This part closes the lower end of a stacker's single-acting lift cylinder, stands it on the mast's foot and lets the oil in.

Heights count from the top of the foot plate.

- The foot plate is 25.4 mm thick and has a 20 mm hole that locates the cylinder.
- The barrel has a 50.8 mm bore and is 57.15 mm outside. Its lower end is at 47.3 mm.
- The lowered piston lands at 57.3 mm. Oil must still get under it and start it against 3 kN.
- A hose-burst valve with a G1/4 thread to ISO 1179-1 screws in from the front, on an axis at 33.3 mm. Its sealing face stands 28 mm from the cylinder's axis.
- Oil: 7 L/min at up to 180 bar. At full stroke this tries to part base and barrel with 36.5 kN.
- Yearly need: 200.

Everything but the port is round, so I turn the base from S355 bar, which welds well to the barrel.

A 19.8 mm spigot, 10 mm long, drops into the foot plate's hole. The 62 mm body above it stands on the plate and leaves a 2.4 mm ledge round the barrel for the weld. A second spigot of 50.6 mm enters the bore by 10 mm, centres the barrel for welding and is the piston's seat.

The port has a 24 mm spot face for the valve's seal. From it a cross hole meets an 8 mm way up the middle, where 7 L/min flows at 2.3 m/s.

A seated piston would cover that way and leave the oil only 50 mm² to push on. A recess of 40 mm, 1.5 mm deep, gives it 1257 mm², so 24 bar starts the 3 kN load.

The part in build123d (millimetres):

```python
"""Cylinder base. Its z = 0 is the lower spigot's end, 10 below the foot plate's top; LEG_Z, FOOT_TOP, BARREL_Z and PORT_Z count from the floor."""

from math import atan2, cos, tan
from build123d import *

T13 = 12.7
BREAK = 0.5
DOWN = (0, 0, -1)
FRONT = (0, -1, 0)
BACK = (0, 1, 0)


def length_of(steps):
    return sum(step[1] for step in steps)


LEG_Z = 40
FOOT_TOP = LEG_Z + T13
BORE = 50.8
BARREL_Z = 100
PORT_Z = 86
PORT_FACE = 28
CYLINDER_BASE = [(19.8, 10), (62, BARREL_Z - FOOT_TOP), (BORE - 0.2, 10)], []


def turn_at(points, k):
    """The angle by which a polyline turns at its corner k, in radians, left positive."""
    a, b, c = (Vector(*points[(k + i) % len(points)][:2]) for i in (-1, 0, 1))
    return atan2((b - a).cross(c - b).Z, (b - a).dot(c - b))


def path(points, closed=True):
    """Lines through the points; a third number rounds that corner."""
    spots = []
    for k, p in enumerate(points):
        here = Vector(*p[:2])
        if len(p) > 2 and p[2] > 0:
            back, on = ((Vector(*points[(k + i) % len(points)][:2]) - here).normalized() for i in (-1, 1))
            half = abs(turn_at(points, k)) / 2
            spots.append((here + back * p[2] * tan(half), here + (back + on).normalized() * p[2] * (1 / cos(half) - 1), here + on * p[2] * tan(half)))
        else:
            spots.append((here,))
    edges = []
    for k, spot in enumerate(spots):
        if len(spot) == 3:
            edges.append(Edge.make_three_point_arc(*spot))
        following = spots[(k + 1) % len(spots)][0]
        if (closed or k + 1 < len(spots)) and (following - spot[-1]).length > 1e-6:
            edges.append(Edge.make_line(spot[-1], following))
    return edges


def area(points):
    face = Face(Wire(path(points)))
    return face if face.normal_at().Z > 0 else -face


def aim(at, way):
    """The place of a piece whose z axis points that way."""
    return Location(Plane(origin=at, z_dir=way))


def rod(diameter, at, way, length, mode=Mode.ADD):
    with Locations(aim(at, way)):
        Cylinder(diameter / 2, length, align=(Align.CENTER, Align.CENTER, Align.MIN), mode=mode)


def cone(first, last, at, way, length, mode=Mode.ADD):
    with Locations(aim(at, way)):
        Cone(first / 2, last / 2, length, align=(Align.CENTER, Align.CENTER, Align.MIN), mode=mode)


def drill(diameter, at, way, depth):
    rod(diameter, at, way, depth, Mode.SUBTRACT)


def blind(diameter, at, way, depth):
    """A drilled hole that ends in the drill's point."""
    drill(diameter, at, way, depth)
    cone(diameter, 0, Vector(at) + Vector(way) * depth, way, 0.3 * diameter, Mode.SUBTRACT)


def turned_line(steps, out, start=0):
    """(r, z) along the outside (1) or the bore (-1) of a turned piece, with lead-ins on its ends and shoulders but not at grooves or cones."""
    points, z = [], start
    for k, (diameter, length, *second) in enumerate(steps):
        r = diameter / 2
        for end, near, beyond, way in () if second else ((z, k - 1, k - 2, 1), (z + length, k + 1, k + 2, -1)):
            free = not 0 <= near < len(steps)
            lower = free or out * steps[near][0] < out * diameter - 2 * BREAK
            groove = not free and 0 <= beyond < len(steps) and out * steps[beyond][0] > out * steps[near][0]
            points += [(r - out * BREAK, end), (r, end + way * BREAK)][::way] if lower and not groove else [(r, end)]
        z += length
        points += [(d / 2, z) for d in second]
    return points


def half_section(outside, bore=(), start=0):
    inside = turned_line(bore, -1, start)[::-1] if bore else [(0, start + length_of(outside)), (0, start)]
    return Plane.XZ * area(turned_line(outside, 1, start) + inside)


port = 10 + PORT_Z - FOOT_TOP
with BuildPart() as part:
    revolve(half_section(*CYLINDER_BASE), Axis.Z)
    top = length_of(CYLINDER_BASE[0])
    blind(8, (0, 0, top), DOWN, top - port + 6)
    drill(40, (0, 0, top), DOWN, 1.5)  # lets the oil under the seated piston
    drill(24, (0, -PORT_FACE, port), FRONT, 4)
    drill(13.157, (0, -PORT_FACE, port), BACK, 14)  # G1/4 port with a spot face, ISO 1179-1
    blind(11.8, (0, -PORT_FACE, port), BACK, 30)

result = part.part
```
